This part holds a plate with two parking places and two reagent tubes 47 mm above the deck of a bench dispenser. Zero is the front deck screw, on the deck's top; x points outwards and y to the rear.

Below: a deck ear 9 mm thick, its outer edge at x = 10, its front at y = -8 and its rear at y = 26. M4 × 16 countersunk screws come up through it at (0, 0) and (0, 18).

Above: the plate, 5.5 mm thick, held from the top by M4 × 16 countersunk screws at (-3, 20) and (15, 20).

An arm swings past on the inside, so stay outside x = -15. Someone may lean with 25 N on the tube holder, as far out as x = 67 or as far forward as y = -58. The parking places must not shift. It gets wiped with ethanol. Yearly need: 300.

The outer plate screw is at x = 15, but the deck ear ends at x = 10. So the bracket is a solid block with an overhang: 21.5 × 34 mm at the foot, and 34.5 mm wide from 11 mm above the deck to the top.

I mill it from aluminium bar and nickel plate it for the ethanol. A folded bracket would be lighter, but here stiffness counts. The 25 N at x = 67 bend the foot with about 1,700 N mm, which gives 0.65 MPa.

The deck screws feel more. Tipping about the ear's edge, 57 mm inside the load and 10 mm outside the screws, pulls them with 25 × 57 / 10 = 143 N, or about 70 N each, which is little for an M4. They enter 7 mm, so the threads are 9 mm deep. The plate's screws enter 10.5 mm, and theirs are 13 mm deep.

The model, in CadQuery:

```python
"""Right bracket. Zero is here the middle of the deck, on its top; the front deck screw is at (97, -13)."""

import cadquery as cq

PLATE_T = 9
BASE_Z, POST_H = 3, 112
FLOOR_Z = BASE_Z + PLATE_T
DECK_Z = FLOOR_Z + POST_H
DECK_TOP = DECK_Z + PLATE_T
DOCK_Z = 180
BRACKET_X, BRACKET_Y, OVERHANG_X, OVERHANG_Z = (85.5, 107), (-21, 13), 120, 144
BRACKET_SCREWS = [(97, -13), (97, 5)]
PAD_SCREWS = {-1: [(-93, -7), (-93, 6)], 1: [(94, 7), (112, 7)]}
PITCH = {2: 0.4, 2.5: 0.45, 3: 0.5, 4: 0.7, 5: 0.8, 16: 1}


def tapped(places, d, depth):
    """A blind thread over its pilot hole."""
    return places.cboreHole(d - PITCH[d], d, depth, depth + 2 * PITCH[d])


def block(xs, ys, z, height, radius):
    """A block between two x and two y, with rounded upright edges."""
    return (
        cq.Workplane("XY", origin=(sum(xs) / 2, sum(ys) / 2, z))
        .rect(abs(xs[1] - xs[0]), abs(ys[1] - ys[0]))
        .extrude(height)
        .edges("|Z")
        .fillet(radius)
    )


side = 1

height = DOCK_Z - DECK_TOP
upright = block([side * x for x in BRACKET_X], BRACKET_Y, 0, height, 3)
if side > 0:
    upright = upright.union(block((BRACKET_X[0], OVERHANG_X), BRACKET_Y, height, OVERHANG_Z - DOCK_Z, 3))

# Seen from below, y runs the other way
upright = tapped(
    upright.faces("<Z").workplane(origin=(0, 0, 0)).pushPoints([(side * x, -y) for x, y in BRACKET_SCREWS]),
    4,
    9,
)
upright = tapped(
    upright.faces(">Z").workplane(origin=(0, 0, height)).pushPoints(PAD_SCREWS[side]),
    4,
    13,
)

result = upright
```
